Background: the rear battery strap of a small quadcopter crosses beneath its top plate and comes out at both edges. This part leads it out on the starboard side and keeps it off the plate's edge.

Requirements (x aft, y starboard, z up; plate between z = 27.5 and 30):

- The strap is 12 mm wide and must be free to shift 8 mm fore and aft, to suit different packs.
- The plate's edge is at y = 15, with a notch in to y = 10.3 from x = 30.8 to 54.8.
- Countersunk 2.2 mm holes in the plate at (28.4, 12.4) and (57.1, 12.4).
- A deck lies below at z = 22.1. Screw columns of 5.4 mm stand at (26, 8.4) and (58, 7.8).
- A side wall rises from the deck to the plate at y = 13 to 14.4. Its notch for this part runs from x = 25.75 to 62.25 at the plate; the notch's rear end leans forward by 17° toward the deck and is rounded at the foot.
- The strap pulls up with 12.5 N on this side in a 20 g knock.
- 6,000 a year, outdoors.

The strap pulls upward, so the guide hangs under the plate and its two ends bear against the plate's underside. The pull then goes into the plate, and the two screws only keep the part in place against the strap's inner leg, which runs level under the plate and pulls inward with up to 12.5 N. They bite 4.5 mm into 1.6 mm pilots.

Between the ends a bar rises through the plate's notch to z = 30, flush with the top. The slot below it is 21 × 3 mm, which gives the 12 mm strap 9 mm of shift. Its outer mouth flares, so no sharp edge cuts the webbing.

Over the slot the bar is at least 2.7 mm deep. With the load in the middle, 12.5 × 21.2 / 4 = 66 N mm on 5.3 mm³ gives about 12 MPa. The inward pull bends the bar sideways as well: 66 N mm on 2.7 × 4.5² / 6 = 9.1 mm³ adds 7 MPa, which makes just under 20 MPa at the worst corner. Plain PA6 yields at about 40 MPa when moist and carries that, and it is tough and slides well against webbing, so I need no glass filling.

It is injection moulded. The sides are scooped to clear the two screw columns, and the top has a sunk panel with five slanted ribs.

The model, in FreeCAD:

```python
"""Right strap guide."""

import math
import FreeCAD as App
import Part
from FreeCAD import Vector

PILOT = 1.6
TOP = 30
PLATE_T = 2.5
UNDER = TOP - PLATE_T
SPINE_Y = 15
GUIDE_BAR = (31, 54.6, 10.5)  # from x, to x, inner y
COLUMNS = [(-5.4, 18.4), (26, 8.4), (58, 7.8)]
GUIDE_SCREWS = [(28.4, 12.4), (57.1, 12.4)]
COLUMN_D = 5.4
GUIDE_X, GUIDE_LOW = (26, 62), 22.3
GUIDE_SIDE = [(GUIDE_X[0] + 0.15, GUIDE_LOW), (GUIDE_X[1] - 1.6, GUIDE_LOW, 2.4), (GUIDE_X[1], UNDER), (GUIDE_X[0], UNDER)]


def oblong(x0, x1, y0, y1, r=0):
    return [(x0, y0, r), (x1, y0, r), (x1, y1, r), (x0, y1, r)]


def outline(corners, height, inset=0):
    """The closed line through corners (u, v, radius) at a height, moved inward by inset."""
    at = [Vector(c[0], c[1], height) for c in corners]
    hand = math.copysign(1, sum(a.cross(b).z for a, b in zip(at, at[1:] + at[:1])))
    runs = []
    for k, corner in enumerate(corners):
        come, go = (at[k] - at[k - 1]).normalize(), (at[(k + 1) % len(at)] - at[k]).normalize()
        turn = math.atan2(come.cross(go).z, come.dot(go))
        left = Vector(0, 0, 1).cross(come + go).normalize()
        tip = at[k] + left * (hand * inset / math.cos(turn / 2))
        if len(corner) > 2 and corner[2]:
            r = max(corner[2] - inset * hand * math.copysign(1, turn), 0.2)
            leg = r * math.tan(abs(turn) / 2)
            runs.append((tip - come * leg, tip + left * math.copysign(r / math.cos(turn / 2) - r, turn), tip + go * leg))
        else:
            runs.append((tip,))
    edges = []
    for run, after in zip(runs, runs[1:] + runs[:1]):
        if len(run) == 3:
            edges.append(Part.Arc(*run).toShape())
        edges.append(Part.LineSegment(run[-1], after[0]).toShape())
    return Part.Wire(edges)


def prism(corners, start, end, draft):
    """The outline at height start, drawn to height end and narrowing by the draft."""
    lean = abs(end - start) * math.tan(math.radians(draft))
    return Part.makeLoft([outline(corners, start), outline(corners, end, lean)], True, True)


def upright(shape):
    """Turn a shape drawn in XY so that its outline stands in XZ and its height runs along -y."""
    return shape.rotated(Vector(0, 0, 0), Vector(1, 0, 0), 90)


def sideways(corners, start, end):
    """A side outline (x, z) drawn toward port, from start to end off the middle plane."""
    return upright(Part.Face(outline(corners, start)).extrude(Vector(0, 0, end - start)))


def post(at, d, start, end, draft):
    """A round hole of diameter d at height start, going down to height end."""
    height = start - end
    return Part.makeCone(d / 2, d / 2 - height * math.tan(math.radians(draft)), height, Vector(*at, start), Vector(0, 0, -1))


def guide_pilots():
    return [post(at, PILOT, UNDER, GUIDE_LOW, 0.3) for at in GUIDE_SCREWS]


def strap_slot():
    sections = [outline(oblong(32.4, 53.6, 23.7, 26.8, 1.5), -y, inset) for y, inset in ((9, 0.1), (SPINE_Y - 0.6, 0), (SPINE_Y + 0.2, -0.7))]
    return upright(Part.makeLoft(sections, True, True))


def make_right_guide():
    x0, x1, y0 = GUIDE_BAR
    guide = prism(oblong(0, 80, y0, SPINE_Y), UNDER, GUIDE_LOW, 1)
    guide = guide.common(sideways(GUIDE_SIDE, -20, 0))
    bar = prism([(x0, y0, 1), (x1, y0, 1), (x1, SPINE_Y), (x0, SPINE_Y)], UNDER, TOP, 1)
    guide = guide.fuse(bar).removeSplitter()
    guide = guide.cut([post(at, COLUMN_D + 0.2, UNDER, GUIDE_LOW, -1) for at in COLUMNS[1:]])
    guide = guide.cut(strap_slot())
    # Sunk panel with slanted grip ribs
    ends = [(x0 + 0.9, x0 + 0.9), *[(x + 2.6, x) for x in (35.4, 38.4, 41.4, 44.4, 47.4)], (x1 - 0.1, x1 - 0.1)]
    guide = guide.cut([
        prism([(a, y0 + 0.9), (c - 0.8, y0 + 0.9), (d - 0.8, SPINE_Y - 0.9), (b, SPINE_Y - 0.9)], TOP - 0.5, TOP + 0.1, -10)
        for (a, b), (c, d) in zip(ends, ends[1:])
    ])
    return guide.cut(guide_pilots())


result = make_right_guide()
Part.show(result)
```
